- Braces the corner under one arm of a scooter's Y-shaped bar.
- Datum: the point where the arm's axis meets the upright's axis.
- Upright: 35 mm tube, running straight down from there.
- Arm: 22 x 3 mm tube, rising at 36 degrees and straight for the first 72 mm.
- Both tubes are 6061 aluminium, welded together; the complete bar is then quenched and aged to T6.
- Load: 300 N down on the grip, 197 mm out from the upright's axis. Falls add knocks.
- Hands and knees may strike it, so no sharp edges.
- Used outdoors. Each bar has two: 20,000 a year.

Unbraced, the arm's root carries 300 x 184 = 55 N m, or 73 MPa, right beside its weld. A brace reaching 57 mm along the arm moves the free section out to where the load's lever is 151 mm: 45 N m, or 60 MPa.

The gusset is a hollow ridge pressed from soft 2 mm 6061 sheet, welded to both tubes and hardened with the bar. It is 14 mm wide, narrower than the arm, which leaves tube beside it for the beads. The cheeks' edges are cut to lie on the upright and the arm, so the welds have no wide gaps to fill.

It runs 69 mm down the upright. The back sweeps inward on a 150 mm radius, and its outer edges are rounded at 5.5 mm for hands and knees. A 22 x 5.5 mm slot in the back vents the closed space during welding. It doesn't drain it: with the bar upright, the slot starts about 60 mm above the foot of the pocket, and on its own it would leave quench water and later rain in the space below. So the back has a 5 mm drain hole too, centred 10 mm above the lower end. That leaves 7.5 mm of sheet under the hole, which keeps it clear of the end's bead, and only a few drops stay in the narrow foot below it.

The part in CadQuery (millimetres):

```python
"""Gusset.

The origin is the middle of the back's chord, with X up along the chord and Z outward, away from the corner.
GUSSET places the part from the brief's datum, with X toward the arm's side and Z up the upright.
"""

import cadquery as cq
from math import cos, radians, sin, sqrt

stem_d = 35
arm_d = 22
arm_slope = 36
gusset_t = 2
gusset_w, gusset_edge, gusset_r, gusset_gap = 14, 5.5, 150, 3
gusset_drop, gusset_reach, gusset_vent, gusset_vent_at = 69, 57, (22, 5.5), 28
gusset_drain, gusset_drain_at = 5, 10  # the hole's height is from the lower end


def polar(r, angle, at=(0, 0)):
    return at[0] + r * cos(radians(angle)), at[1] + r * sin(radians(angle))


arm_x, arm_z = polar(arm_d / 2 + gusset_gap, arm_slope - 90, polar(gusset_reach, arm_slope))
gusset_ends = [cq.Vector(stem_d / 2 + gusset_gap, 0, -gusset_drop), cq.Vector(arm_x, 0, arm_z)]
gusset_chord = gusset_ends[1] - gusset_ends[0]
gusset_rise = sqrt(gusset_r ** 2 - gusset_chord.Length ** 2 / 4)
GUSSET = cq.Location(cq.Plane(origin=(gusset_ends[0] + gusset_ends[1]) * 0.5, xDir=gusset_chord,
                              normal=cq.Vector(0, 1, 0).cross(gusset_chord)))


def gusset_form(inset):
    """A round-backed ridge with a hollow sweep: the outside at 0, the inside at one thickness."""
    profile = (
        cq.Sketch()
        .push([(0, gusset_rise - gusset_r - gusset_drop / 2)])
        .rect(gusset_w - 2 * inset, gusset_drop - 2 * inset)
        .reset()
        .vertices()
        .fillet(gusset_edge - inset)
    )
    return cq.Workplane("YZ").placeSketch(profile).revolve(360, (0, gusset_rise, 0), (1, gusset_rise, 0))


outside, inside = gusset_form(0), gusset_form(gusset_t)
cheek, half = gusset_w / 2 - gusset_t, gusset_chord.Length / 2
on_stem, on_arm = sqrt((stem_d / 2) ** 2 - cheek ** 2), sqrt((arm_d / 2) ** 2 - cheek ** 2)
corner, tip = (polar(on_arm, arm_slope - 90, polar(s, arm_slope)) for s in (stem_d / 2 + 1, 2 * gusset_reach))

# the cheeks' edges lie on stem and arm
cheeks = (
    cq.Workplane("XZ")
    .polyline([(on_stem, -2 * gusset_drop), (tip[0], -2 * gusset_drop), tip, corner, (on_stem, -gusset_t)])
    .close()
    .extrude(gusset_w, both=True)
)
vent = (
    cq.Workplane("XY")
    .center(gusset_vent_at, 0)
    .slot2D(*gusset_vent)
    .extrude(gusset_w, both=True)
)
# lets water out at the foot
drain = (
    cq.Workplane("XY")
    .center(gusset_drain_at - half, 0)
    .circle(gusset_drain / 2)
    .extrude(gusset_w, both=True)
)
gusset = (
    outside
    .cut(inside)
    .intersect(cq.Workplane(obj=cheeks.val().moved(GUSSET.inverse)))
    .intersect(cq.Workplane("XY").box(2 * half, 2 * gusset_w, gusset_drop))
    .cut(vent)
    .cut(drain)
)

result = gusset
```
